- Job: the core of a small free-turning front wheel on a robotic mower. Heights count outward from its inner face, along the axle.
- Bearings: two sealed 608s, 22 mm outside and 7 wide, at 7 to 14 and 26 to 33. Clips on the axle hold their inner rings from outside.
- Tyre: rubber ring, bore 60.6 mm, 36 wide, from 2.5 to 38.5. It is stretched on by hand and must not walk off inward. The cap's edge holds it outside.
- Cap: sits at 38.5, with a 55.6 mm spigot and two snap hooks. Their 0.7 mm barbs catch 7 mm below its seat. Dealers prise it off.
- Load: 200 N radially, at mid-width.
- Wet grass, mud and a hose.
- Two in each mower, so 20,000 a year. Price counts.

Loads are modest: each bearing takes about 100 N and stands on crush ribs about 1.5 mm wide and 7 mm long. With a single rib under the load that is 100 / (1.5 x 7) = 9.5 MPa, about a third of polypropylene's yield of some 30 MPa. Polypropylene is cheap, ignores water and gives enough for the cap's catch. That catch is a groove 0.7 mm deep inside the rim, about 2.5% of its radius, which the rim can stretch over as it leaves the mould, provided it has room outside. The flange makes the steel round the rim draw the same way as the core, and with only 1 degree of taper that steel would keep the rim from stretching. So the mould must eject in two stages: core and hub first move out of that steel together, then the hub is pushed off the core. No slide is needed.

The rim is 62 mm across at the flange and 60.7 mm at the cap, so the tyre starts easily and ends up stretched by as much as 0.7 mm on the radius. A flange 66 mm across and 2.5 mm thick stops it on the inner side.

A central boss holds both bearings, joined to the rim by six ribs of 2.2 mm. Each seat has six crush ribs, which take up moulding tolerance. They close to 21.8 mm, 0.2 mm tight, because a polypropylene seat of this size easily varies by 0.1 mm either way: the widest seat still grips by 0.1 mm. Ribs that closed to 21.92 mm, only 0.08 mm tight, would leave some bearings loose by 0.02 mm. Polypropylene creeps and a press fit loosens with time, so each bearing also rests against a shoulder in the middle, while the axle's clips hold it from outside. The inner bearing lies 7 mm deep in a 24 mm opening, which leaves room for its clip.

CAD program (CadQuery, mm):

```python
"""Caster hub."""

import math
import cadquery as cq

CASTER_W = 42
THIN = 2.5
TIGHT = 0.2  # a press fit in a moulding, across the bore; it creeps looser, so every pressed part is also caught between shoulders or clips
BARB = 0.7
HOOK_L = 6.8
AXLE_BEARINGS = (7, 26)
CASTER_RIM = 31
CASTER_DISC = 33


def tan(degrees):
    return math.tan(math.radians(degrees))


def turned(*profile):
    """A solid of revolution about z through (radius, height)."""
    return cq.Workplane("XZ").polyline(profile).close().revolve(360, (0, 0, 0), (0, 1, 0))


def peg(d, z0, z1, draft=0.6):
    """A round boss or core pin, d across at z0, that narrows toward z1."""
    return turned((0, z0), (d / 2, z0), (d / 2 - abs(z1 - z0) * tan(draft), z1), (0, z1))


def boss(d, tip, root, draft=0.6):
    """A boss that is d across at its tip and grows toward its root."""
    return peg(d, tip, root, -draft)


def bore(d, mouth, end, lead=0.4, draft=0.0):
    """A hole with a lead-in at its mouth."""
    way = math.copysign(lead, end - mouth)
    return turned((0, mouth - way), (d / 2 + 2 * lead, mouth - way), (d / 2, mouth + way), (d / 2 - abs(end - mouth) * tan(draft), end), (0, end))


def rib(x0, x1, z0, z1, t, draft=0.55):
    """A rib along x from x0 to x1, t thick at its root z0."""
    length, inset = x1 - x0, abs(z1 - z0) * tan(draft)
    return (
        cq.Workplane("XY", origin=((x0 + x1) / 2, 0, z0))
        .rect(length, t)
        .workplane(offset=z1 - z0)
        .rect(length - 2 * inset, t - 2 * inset)
        .loft(ruled=True)
    )


def bearing_seat(d, mouth, end, lead=0.4):
    """A drafted bore with six straight crush ribs."""
    start = mouth - math.copysign(1, end - mouth)
    relief = peg(d + 0.7, start, end)
    crush_rib = rib(-d, d, end, start, 1.6)
    for k in range(3):
        relief = relief.cut(crush_rib.rotate((0, 0, 0), (0, 0, 1), 60 * k))
    return [bore(d - TIGHT, mouth, end, lead), relief]


CASTER_HOOK = (CASTER_RIM - 3.1, 16)  # radius and width of the cap's hooks


def make_caster_hub():
    (inner, outer), lip, mouth = AXLE_BEARINGS, CASTER_W - THIN - 1, CASTER_HOOK[0]
    groove, ledge = mouth + BARB, lip - HOOK_L + 0.1
    hub = turned(
        (0, 0), (CASTER_DISC - 0.8, 0), (CASTER_DISC, 0.8), (CASTER_DISC, THIN), (CASTER_RIM, THIN),
        (CASTER_RIM - 0.65, lip), (mouth + 0.5, lip), (mouth + 0.14, lip - 0.8),
        (mouth, ledge), (groove, ledge - 0.5), (groove - 0.04, ledge - 1.6), (mouth, ledge - 3.5),
        (mouth - 0.3, THIN), (0, THIN),
    )
    hub = hub.union(boss(26.6, outer + 7, 1, draft=1.2))

    spoke = rib(12.5, CASTER_RIM - 1.5, 1, ledge - 4, 2.2)
    for k in range(6):
        hub = hub.union(spoke.rotate((0, 0, 0), (0, 0, 1), 60 * k))

    for tool in (
        bore(24, 0, inner, draft=2),
        *bearing_seat(22, inner, inner + 7, lead=0.15),
        *bearing_seat(22, outer + 7, outer),
        peg(20.4, outer + 1, inner + 6, draft=1.5),
    ):
        hub = hub.cut(tool)
    return hub


result = make_caster_hub()
```
